A gripper's magnet pack hangs from this piece, which a piston rod lifts with up to 942 N and lowers again; 800 are made a year. Taking z 0 as the magnets' top, six magnets 22 mm wide and 3 mm thick stand across it, between five steel plates 4.3 mm thick at a 7.5 mm pitch, each with ears from x 5.6 to 11 that rise 6.75 mm and have a 3 mm pin hole at x ±8.3, z 3.75. Two end plates close the row at y ±20.35, each held by an M3 screw at z 3.75, and the rod's shoulder bears at z 7.5 with an M5 stud 7.3 mm long. The whole slides between two guide pads 24.74 mm apart and up into a steel channel 26 mm wide, and the brittle magnets must not be struck.

The carrier bridges plates of opposite polarity, so it must not be magnetic: 6061 aluminium, milled from flat bar as a comb. It is 24.2 mm wide and 40.7 mm long, the distance between the end plates.

Slots 4.4 mm wide take the plates' ears from both sides and leave an 8.4 mm spine. The M5 thread on the axis still has 1.7 mm of metal each side where the middle slots meet it. Pin holes of 2.97 mm run in from both ends across the slots, a press fit for 3 mm pins.

Underneath, a channel 22.2 mm wide seats the magnets with 0.1 mm for glue each side. Its lips reach 1.5 mm down past their upper corners, so the lips shield these corners. Small bevels on the lips lead the magnets in.

The part in CadQuery (millimetres):

```python
"""Carrier."""

from math import radians, tan
import cadquery as cq

M3_D, M3_DRILL = 3, 2.5
M5_D = 5
DRILL_POINT = 0.5 / tan(radians(59))  # length of a 118 degree point for each mm of diameter
MOUTH = 0.3  # lead-in of holes and seats
EDGE = 0.2  # lead-in of the threaded holes
DOWEL_TIGHT = 2.97
POLES = 7
MAGNET_W = 22
MAGNET_T = 3
PLATE_T = 4.3
BOND_LINE = 0.1
PACK_PITCH = PLATE_T + MAGNET_T + 2 * BOND_LINE
PLATE_YS = [(k - POLES // 2) * PACK_PITCH for k in range(POLES)]
CARRIER_W, CARRIER_H, CARRIER_EDGE = 24.2, 7.5, 0.5
CHANNEL_W, LIP_H = MAGNET_W + 2 * BOND_LINE, 1.5  # the magnets seat in a channel under the carrier
CARRIER_L = 2 * PLATE_YS[-1] - PLATE_T
COMB_W, COMB_X, COMB_R = PLATE_T + 0.1, 4.2, 1.6  # the carrier's slots for the plates' ears
EAR_X = 5.6
EAR_OUTER_X = 11
PACK_PIN_X, PACK_PIN_Z = (EAR_X + EAR_OUTER_X) / 2, CARRIER_H / 2
END_TAPPED = 6.5
END_DRILLED = 8


carrier = (
    cq.Workplane("XY", origin=(0, 0, -LIP_H))
    .rect(CARRIER_W, CARRIER_L)
    .extrude(LIP_H + CARRIER_H)
    .faces(">Z")
    .edges()
    .chamfer(CARRIER_EDGE)
)

# Channel for the magnets, with a lead-in on each lip
channel = (
    cq.Workplane("XZ", origin=(0, CARRIER_L / 2, 0))
    .polyline(
        [
            (-CHANNEL_W / 2 - MOUTH, -LIP_H),
            (CHANNEL_W / 2 + MOUTH, -LIP_H),
            (CHANNEL_W / 2, -LIP_H + MOUTH),
            (CHANNEL_W / 2, 0),
            (-CHANNEL_W / 2, 0),
            (-CHANNEL_W / 2, -LIP_H + MOUTH),
        ]
    )
    .close()
    .extrude(CARRIER_L)
)
comb = (
    cq.Workplane("XY", origin=(0, 0, -LIP_H))
    .rarray(2 * COMB_X + CARRIER_W, PACK_PITCH, 2, POLES - 2)
    .rect(CARRIER_W, COMB_W)
    .extrude(LIP_H + CARRIER_H)
    .edges("|Z")
    .fillet(COMB_R)
)
carrier = carrier.cut(channel).cut(comb)

carrier = (
    carrier.faces(">Z")
    .workplane(origin=(0, 0, CARRIER_H))
    .cskHole(M5_D, M5_D + 2 * EDGE, 90)
)
for end in ("<Y", ">Y"):
    carrier = (
        carrier.faces(end)
        .workplane(origin=(0, 0, PACK_PIN_Z))
        .pushPoints([(-PACK_PIN_X, 0), (PACK_PIN_X, 0)])
        .cskHole(DOWEL_TIGHT, DOWEL_TIGHT + 2 * MOUTH, 90, depth=CARRIER_L / 2)
    )

# Tapped hole in each end, with the drill's point
tapped = (
    cq.Workplane("XY", origin=(0, CARRIER_L / 2, CARRIER_H / 2))
    .polyline(
        [
            (0, 0),
            (M3_D / 2 + EDGE, 0),
            (M3_D / 2, -EDGE),
            (M3_D / 2, -END_TAPPED),
            (M3_DRILL / 2, -END_TAPPED),
            (M3_DRILL / 2, -END_DRILLED),
            (0, -END_DRILLED - M3_DRILL * DRILL_POINT),
        ]
    )
    .close()
    .revolve(360, (0, 0, 0), (0, 1, 0))
)
carrier = carrier.cut(tapped).cut(tapped.mirror("XZ"))

result = carrier
```
